The cover at the outlet end of an ammonia screw compressor collects the discharge gas and carries the shaft seal. Build rate: 60 a year. Datum: centre of its joint face, x across, y up, z outward, in mm.

- It bolts to a 410 bearing plate by eighteen M12 on a 372 circle, the first at 0°, with 10 dowels at 150° and 330°.
- It must clear a bearing retainer, 130 high with round ends about (±62.5, 30), to z 84, and a slide, 129.8 in diameter on (0, -85), to z 115.
- At z 185 a seal housing sits on (-62.5, 30): an 80 spigot 14 long with an O-ring, and six M8 on a 106 circle from 30°. A throttle ring, 80 × 16, is pressed in behind it.
- Also at z 185, a pipe flange sits on (0, -160): 78 bore, four M12 on a 140 circle at 45°.
- An R1/4 taper plug closes a port through the side into the chamber, at 140° and z 70.
- 21 bar; hot gas and oil.

A round, hollow shape with bosses is a job for sand casting, so I use grey iron, with one core for the chamber and both openings. The chamber is cast about 305 mm across at the mouth and 150 mm deep. Left at that, it would pass the slide with only 2.7 mm to spare, and a sand core of this size can be 2 mm or more out, so a poor casting could foul the slide. I therefore have the mouth bored to 308 as far as z 60, in one setting with the joint face and its groove. That leaves the slide at least 4.1 mm there, wherever the core lay, and a 4.6 mm land inside the groove. Deeper in, the pipe's opening makes room for the slide, and the cast wall stands about 5 mm clear of it.

An O-ring in a face groove seals the joint. At 21 bar the gas pushes on a 328 mm circle with 177 kN, or 9.9 kN for each of the eighteen M12.

The end wall is about 21 mm thick. Taken as a flat clamped disc it would see 0.75 × 2.1 × (155 / 21)² = 86 MPa, which is a lot for iron. Large corner radii, 55 mm inside and 70 outside, make it more of a dome and lower that. A pressure test must confirm it.

Two pads rise to z 185 and are faced together. The seal's 80 mm bore has a lead-in so that its O-ring is not cut.

CAD program (FreeCAD, mm):

```python
"""Discharge housing."""

import math
import FreeCAD as App
import Part
from FreeCAD import Vector


def polar(r, angle):
    return r * math.cos(math.radians(angle)), r * math.sin(math.radians(angle))


def circle_of(d, count, start=0):
    return [polar(d / 2, start + 360 * k / count) for k in range(count)]


R14 = 13.157  # ISO 7-1 pipe threads: taper on the fittings, so that they seal at any angle, and parallel (Rp) in the holes
PITCH = {8: 1.25, 12: 1.75}
CORE = {8: 6.8, 12: 10.2, R14: 11.8}
FACE_CORD, FACE_GROOVE, FACE_DEPTH = 4, 5.4, 3.1
LEAD_IN, LEAD_ANGLE = 1, 30  # on each bore that an O-ring enters
CENTRES = 125
MALE = (-CENTRES / 2, 30)
DISCHARGE = (0, -160)
FLANGE_D = 410
CAVITY_D = 304
MOUTH_D, MOUTH_DEEP = 308, 60  # bored, so that the slide clears the wall wherever the core lay
JOINT_SEAL = 324
STOCK = 3
DRAFT = 1.5
JOINT_BOLTS = circle_of(372, 18)
DOWELS = circle_of(372, 2, 150)
DOWEL_DRILL = 9.8
DOWEL_IN = 12
DOWEL_FREE = 10.02
DOME_L = 185
DOME_PLUG = Vector(*polar(198, 140), 70), Vector(*polar(1, 140), 0)  # centre and outward direction
TOP_LUG = (64, 98)
RECESS, RECESS_DEEP, RECESS_ARC, RECESS_CUTTER = (6, 36), 9, (175, 25), 50
BUSH_D = 80
SEAL_BOLTS = circle_of(106, 6, 30)
DISCHARGE_BORE = 78
LINE_D = 170
LINE_BOLTS = circle_of(140, 4, 45)


def disc(d, z0, z1, *at):
    return Part.makeCompound(
        [Part.makeCylinder(d / 2, abs(z1 - z0), Vector(x, y, min(z0, z1))) for x, y in at]
    )


def tapped(size, face, depth, *at):
    """A blind thread from the face at z; a negative depth goes down."""
    core_end = face + depth + math.copysign(2 * PITCH[size], depth)
    return disc(size, face, face + depth, *at).fuse(disc(CORE[size], face, core_end, *at))


def turned(*outline, at=(0, 0)):
    """Revolves an outline of (diameter, z) or (diameter, z, corner radius) about z."""
    points = [Vector(d / 2, 0, z) for d, z, *_ in outline]
    curves = []
    last = points[0]
    for k in range(1, len(points)):
        corner = points[k]
        if len(outline[k]) > 2:
            r = outline[k][2]
            back = (points[k - 1] - corner).normalize()
            ahead = (points[k + 1] - corner).normalize()
            half = back.getAngle(ahead) / 2
            arc_start = corner + back * (r / math.tan(half))
            arc_end = corner + ahead * (r / math.tan(half))
            arc_middle = corner + (back + ahead).normalize() * (r / math.sin(half) - r)
            curves.append(Part.LineSegment(last, arc_start))
            curves.append(Part.Arc(arc_start, arc_middle, arc_end))
            last = arc_end
        else:
            curves.append(Part.LineSegment(last, corner))
            last = corner
    curves.append(Part.LineSegment(last, points[0]))
    section = Part.Face(Part.Wire([c.toShape() for c in curves]))
    return section.revolve(Vector(0, 0, 0), Vector(0, 0, 1), 360).translated(Vector(*at, 0))


def pad(d, z0, z1, at):
    """A round pad of diameter d at z1, with draft down to the parting at z0."""
    foot = d + 2 * abs(z1 - z0) * math.tan(math.radians(DRAFT))
    return turned((0, z0), (foot, z0), (d, z1), (0, z1), at=at)


def around(centre, places):
    return [(centre[0] + x, centre[1] + y) for x, y in places]


def lug_outline(z):
    """The lug's rounded outline at z; the draft narrows it upwards."""
    x, y = 36 / 2 - 6, 58 / 2 - 6
    corners = [(-x, -y), (x, -y), (x, y), (-x, y), (-x, -y)]
    centres = Part.makePolygon([Vector(cx, 195 + cy, z) for cx, cy in corners])
    return centres.makeOffset2D(6 - (z + STOCK) * math.tan(math.radians(DRAFT)))


lug = Part.makeLoft([lug_outline(-STOCK), lug_outline(TOP_LUG[1])], True, True)
discharge_casting = (
    turned((0, -STOCK), (FLANGE_D, -STOCK), (FLANGE_D - 3, 42), (356, 168, 70), (0, 172))
    .fuse(pad(134, 0, DOME_L + STOCK, MALE))
    .fuse(pad(LINE_D + 4, -STOCK, DOME_L + STOCK, DISCHARGE))
    .fuse(lug)  # it is milled back to a short lug
)

discharge_core = (
    turned((0, -40), (CAVITY_D, -40), (CAVITY_D + 6, 148, 55), (0, 150))
    .fuse(disc(DISCHARGE_BORE, 50, DOME_L + 40, DISCHARGE))
    .fuse(disc(BUSH_D - 8, 140, DOME_L + 40, MALE))
)

# A recess is milled in the flange's edge; path_r is the radius on which the cutter's centre runs.
path_r = FLANGE_D / 2 - RECESS_DEEP + RECESS_CUTTER / 2
cutter_r = RECESS_CUTTER / 2
start, end = RECESS_ARC[0], sum(RECESS_ARC)
middle = (start + end) / 2
inner = [Vector(*polar(path_r - cutter_r, a), RECESS[0]) for a in (start, middle, end)]
outer = [Vector(*polar(path_r + cutter_r, a), RECESS[0]) for a in (end, middle, start)]
start_tip = Vector(*polar(path_r, start), RECESS[0]) + Vector(*polar(cutter_r, start - 90), 0)
end_tip = Vector(*polar(path_r, end), RECESS[0]) + Vector(*polar(cutter_r, end + 90), 0)
recess_arcs = [
    Part.Arc(*inner),
    Part.Arc(inner[-1], end_tip, outer[0]),
    Part.Arc(*outer),
    Part.Arc(outer[-1], start_tip, inner[0]),
]
recess = Part.Face(Part.Wire([a.toShape() for a in recess_arcs])).extrude(
    Vector(0, 0, RECESS[1] - RECESS[0])
)

# The O-ring, of middle diameter JOINT_SEAL, lies against the outer wall.
face_groove = Part.makeCylinder((JOINT_SEAL + FACE_CORD) / 2, FACE_DEPTH).cut(
    Part.makeCylinder((JOINT_SEAL + FACE_CORD - 2 * FACE_GROOVE) / 2, FACE_DEPTH)
)

lead_in = DOME_L - LEAD_IN / math.tan(math.radians(LEAD_ANGLE))
bush_bore = turned(
    (0, 140), (BUSH_D, 140), (BUSH_D, lead_in), (BUSH_D + 2 * LEAD_IN, DOME_L), (0, DOME_L), at=MALE
)

body = (
    discharge_casting.cut(discharge_core)
    .common(Part.makeBox(2 * FLANGE_D, 2 * FLANGE_D, DOME_L, Vector(-FLANGE_D, -FLANGE_D, 0)))
    .cut(Part.makeBox(60, FLANGE_D / 2 - 0.5, TOP_LUG[0], Vector(-30, FLANGE_D / 2 + 0.5, 0)))
    .cut(recess)
    .cut(disc(MOUTH_D, 0, MOUTH_DEEP, (0, 0)))
    .cut(face_groove)
    .cut(bush_bore)
)

# Blind dowel holes that end in the drill's point
for at in DOWELS:
    body = body.cut(
        turned(
            (0, 0),
            (DOWEL_FREE, 0),
            (DOWEL_FREE, DOWEL_IN + 2),
            (DOWEL_DRILL, DOWEL_IN + 2),
            (DOWEL_DRILL, DOWEL_IN + 4),
            (0, DOWEL_IN + 4 + 0.3 * DOWEL_DRILL),
            at=at,
        )
    )

body = (
    body.cut(tapped(12, 0, 24, *JOINT_BOLTS))
    .cut(tapped(12, DOME_L, -22, *around(DISCHARGE, LINE_BOLTS)))
    .cut(tapped(8, DOME_L, -19, *around(MALE, SEAL_BOLTS)))
)

plug_centre, plug_out = DOME_PLUG
for d, depth in ((R14, 16), (CORE[R14], 55)):
    body = body.cut(Part.makeCylinder(d / 2, depth + 5, plug_centre + plug_out * 5, plug_out * -1))

result = body.removeSplitter()
Part.show(result)
```
